A short shaft takes the drive from a belt pulley to a mitre gear inside a robot's wrist. Distances run outward from the point where the two gear axes meet.

- Mitre gear: 10 mm bore with a 3 mm keyway, from 11 to 27 mm. It is clamped from its inner end against a 2 mm spacer and the bearings.
- Two ball bearings of 10 mm bore, from 29 to 45 mm.
- Lip seal for a 15 mm shaft, from 47.5 to 54.5 mm. It slides on over the outer end and holds in grease.
- Pulley: 8 mm bore with a 2 mm keyway, from 56 to 70 mm. An M4 set screw in it bears on the key and keeps it in place.
- Torque: 0.5 N m at peak, reversing. Speed: up to 4,560 rpm.
- 300 a year.

At 0.5 N m strength isn't the issue. Even the 8 mm end, reckoned as 6.8 mm to allow for its keyway, sees only 16 × 500 / (π × 6.8³) = 8 MPa in shear. The belt's pull adds bending: 0.5 N m at the pulley's 15.9 mm pitch radius is 31 N, say 63 N with the belt's tension, and 7 mm from the step that makes 32 × 63 × 7 / (π × 6.8³) = 14 MPa. C45 yields at over 300 MPa. The seal decides the material: its lip rubs at π × 0.015 × 4,560 / 60 = 3.6 m/s. C45 can be induction-hardened there to 55 HRC, then plunge-ground so that no spiral marks pump grease out.

The shaft is turned, 58.5 mm long, in steps that grow from both ends toward the seal track. The 15 mm track also forms the shoulder for the bearings at 45 mm. Its outer end tapers to 13 mm over 3 mm, so the seal lip slides on unhurt.

The inner end stops at 11.5 mm, 0.5 mm inside the gear, so a washer and an M4 screw in the shaft's end clamp the gear and not the shaft. Closed keyways hold both keys.

The model, in build123d:

```python
"""Cross shaft. z = 0 is where the gear axes meet, and outward is -z. The lip seal's track is induction-hardened to 55 HRC and plunge-ground, free of lead."""

from typing import NamedTuple
from build123d import *

LEAD = 0.5
FIT = 0.04
PITCH = {3: 0.5, 4: 0.7, 5: 0.8, 6: 1, 8: 1.25, 10: 1.5, 12: 1.75, 14: 2, 16: 2}
LIP_LEADS = {15: (13, 3), 30: (27.3, 4), 45: (41.4, 5)}  # the taper that takes a shaft through its lip seal, DIN 3760: diameter at the end, length
X = Vector(1, 0, 0)
Z = Vector(0, 0, 1)


class Motor(NamedTuple):
    """AC servomotor: z = 0 is the flange's face, the body stands on it, the shaft points down."""
    watts: int
    torque: float
    square: float
    plate: float
    pilot: float
    pcd: float
    screw: int
    shaft: float
    shoulder: float
    reach: float
    key: tuple  # width, length, depth in the shaft, depth in the hub
    key_z: float
    lengths: tuple  # stator, brake, encoder
    plug: tuple  # width, height, length
    grams: tuple  # stator, rotor, brake, encoder


KEY_3 = (3, 10, 1.8, 1.4)
KEY_2 = (2, 10, 1.2, 1)
MOTOR_100 = Motor(100, 0.32, 40, 5, 30, 46, 4, 8, 3, 25, KEY_2, -12, (50, 28, 22), (16, 9, 12), (270, 90, 200, 60))
PULLEY_HUB_L = 11
PULLEY_FLANGE_T = 1.5
PULLEY_FACE = 11
PLAIN_FACE = 14  # the cross shaft's pulley; it has no flanges, so that its belt slides on
BELT_PLANE = MOTOR_100.shoulder + PULLEY_HUB_L + PULLEY_FLANGE_T + PULLEY_FACE / 2  # from a small motor's face


class Holes(NamedTuple):
    """A pattern of holes; each place's z points out of the metal. Tapped if it has a pitch."""
    places: list
    d: float
    depth: float
    pitch: float = 0
    through: bool = False
    run: float = 0  # the length of a duct that goes on from the thread

    @property
    def drilled(self):
        return self.run or self.depth + (0 if self.through else 2 * self.pitch)


def tapped(places, d, grip):
    """Blind threads for screws that go in by grip."""
    return Holes(places, d, grip + 1.5 * PITCH[d], PITCH[d])


FORK_SEAT = 42
SHAFT_BEARING = (10, 26, 8)
SHAFT_SEAL = (15, 26, 7)
MITRE_BACK = 27
MITRE_FRONT = 11
MITRE_BORE = 10
SPACER_T = 2
MITRE_KEY_Z = -20.5


def outline(points, radius=0, plane=Plane.XY, inset=0):
    """A polygon's face. A point's third number, or else radius, rounds its corner."""
    if sum(a[0] * b[1] - a[1] * b[0] for a, b in zip(points, [*points[1:], points[0]])) < 0:
        points = points[::-1]
    with BuildSketch() as sketch:
        Polygon(*[p[:2] for p in points], align=None)
        for p in points:
            if r := (p[2] if len(p) > 2 else radius):
                fillet(sketch.vertices().sort_by_distance((p[0], p[1], 0))[0], r)
        if inset:
            offset(amount=-inset)
    return plane * sketch.face()


def half_section(points):
    """The (radius, z) outline of a round piece, to revolve about z."""
    return outline(points, plane=Plane.XZ)


def turned(points, place=Pos()):
    with BuildPart() as part:
        revolve(half_section(points), Axis.Z)
    return part.part.moved(place)


def drilled(*patterns):
    """The room that patterns of holes take. A blind thread's drill runs on past the tap, and a duct ends in the drill's point."""
    rooms = []
    for h in patterns:
        r, core = h.d / 2, (h.d - h.pitch) / 2
        below = [(core, -h.depth), (core, -h.drilled)] if h.drilled > h.depth else []
        room = turned([(0, 0), (r, 0), (r, -h.depth), *below, (0, -h.drilled - 0.6 * core * bool(h.run))])
        rooms += [room.moved(p) for p in h.places]
    return rooms


def keyway(key, shaft, z):
    """A closed keyway on the +x side of a shaft along z, its middle at z."""
    width, length, depth, _ = key
    with BuildPart() as room:
        with BuildSketch(Plane((shaft / 2 - depth, 0, z), Z, X)):
            SlotOverall(length, width)
        extrude(amount=width)
    return room.part


def stepped(start, steps, inside=False, lead=LEAD):
    """The (radius, z) line of a turned face, up from start: (diameter, z at its end) of each step. Edges that stand out are chamfered."""
    way, points = 1 if inside else -1, []
    stands_out = lambda k, other: lead and steps[k][0] and (not 0 <= other < len(steps) or way * (steps[other][0] - steps[k][0]) > 3 * lead)
    for k, (d, end) in enumerate(steps):
        r = d / 2
        points += [(r + way * lead, start), (r, start + lead)] if stands_out(k, k - 1) else [(r, start)]
        points += [(r, end - lead), (r + way * lead, end)] if stands_out(k, k + 1) else [(r, end)]
        start = end
    return points


def lip_lead(d, end, way):
    """The (radius, z) line of the taper at the end of a shaft of d, which looks up (way = 1) or down."""
    small, length = LIP_LEADS[round(d)]
    return [(d / 2, end - way * length), (small / 2, end)][::way]


def section(outside, inside=None):
    """The half section between an outer and an inner line."""
    return half_section([*outside, *(inside[::-1] if inside else [(0, outside[-1][1]), (0, outside[0][1])])])


BEARINGS_HIGH = -MITRE_BACK - SPACER_T
BEARINGS_LOW = BEARINGS_HIGH - 2 * SHAFT_BEARING[2]
SHAFT_END, CROSS_PULLEY_Z = -MITRE_FRONT - 0.5, -FORK_SEAT - BELT_PLANE + PLAIN_FACE / 2
CROSS_KEYS = [(KEY_3, MITRE_BORE, MITRE_KEY_Z), (KEY_2, MOTOR_100.shaft, CROSS_PULLEY_Z - PLAIN_FACE / 2)]  # key, diameter, z
CROSS_OUTSIDE = stepped(CROSS_PULLEY_Z - PLAIN_FACE, [(MOTOR_100.shaft - FIT / 2, CROSS_PULLEY_Z), (SHAFT_SEAL[0], BEARINGS_LOW), (SHAFT_BEARING[0], BEARINGS_HIGH - 0.5), (MITRE_BORE - FIT / 2, SHAFT_END)], lead=0.3)
CROSS_OUTSIDE[3:5] = lip_lead(SHAFT_SEAL[0], CROSS_PULLEY_Z, -1)
SHAFT_THREAD = tapped([Pos(0, 0, SHAFT_END)], 4, 9)

with BuildPart() as shaft:
    revolve(section(CROSS_OUTSIDE), Axis.Z)
    add([*[keyway(*key) for key in CROSS_KEYS], *drilled(SHAFT_THREAD)], mode=Mode.SUBTRACT)

result = shaft.part
```
